Between a lampholder's body and its shade we need a firm backing, so that the thin shade can be clamped flat from below.

Datum: the shade's upper face. The body has a 33 mm shoulder facing down at +4 mm. Below it is a 28.6 mm cylindrical seat that runs through the shade's 29 mm hole, then a 28 mm thread. The new piece goes on from the threaded end. The shade's top is 40 mm across, in 0.5 mm painted sheet, with rounded corners.

Once fitted it stays for good and mustn't turn when the shade is changed. It shows from the side as a decorative band, and should match a knurled band, 38 mm across and 4 mm high, at the top of the same holder. Dry room. Yearly need 30,000.

The gap between shoulder and shade is 4 mm, so the ring is 4 mm high. Its outside is 38 mm with a diamond knurl, to match the upper band; that also keeps it within the shade's 40 mm top and backs nearly all of it.

A loose ring would turn with the shade, and a thread would be one more operation. I press it on instead: the bore is 28.55 mm, 0.05 mm under the seat, and slides freely over the 28 mm thread first. A 0.6 mm chamfer on the leading edge of the bore starts it straight. Pressed home against the 33 mm shoulder, it can't move up when the shade is clamped.

It is turned from C360 brass tube, parted off, polished and lacquered. The outer edges have 0.3 mm chamfers, so the paint isn't cut.

The model, in FreeCAD:

```python
"""Lower ring. Diamond knurled; pressed on against the body's shoulder, it backs the shade."""

import FreeCAD as App
import Part
from FreeCAD import Vector

EDGE, LEAD_IN = 0.3, 0.6  # chamfers on the outer edges and on the bore's leading edge
RING_D = 38
KNURL_H = 4
SEAT_D = 28.6
SEAT_PRESS = 0.05

ring = Part.makeCylinder(RING_D / 2, KNURL_H)
rims = [e for e in ring.Edges if isinstance(e.Curve, Part.Circle)]
ring = ring.makeChamfer(EDGE, rims)

bore_r = (SEAT_D - SEAT_PRESS) / 2
ring = ring.cut(Part.makeCylinder(bore_r, KNURL_H + 2, Vector(0, 0, -1)))
leading = [
    e
    for e in ring.Edges
    if isinstance(e.Curve, Part.Circle)
    and abs(e.Curve.Radius - bore_r) < 1e-4
    and e.Curve.Center.z > KNURL_H / 2
]
ring = ring.makeChamfer(LEAD_IN, leading)

result = ring
Part.show(result)
```
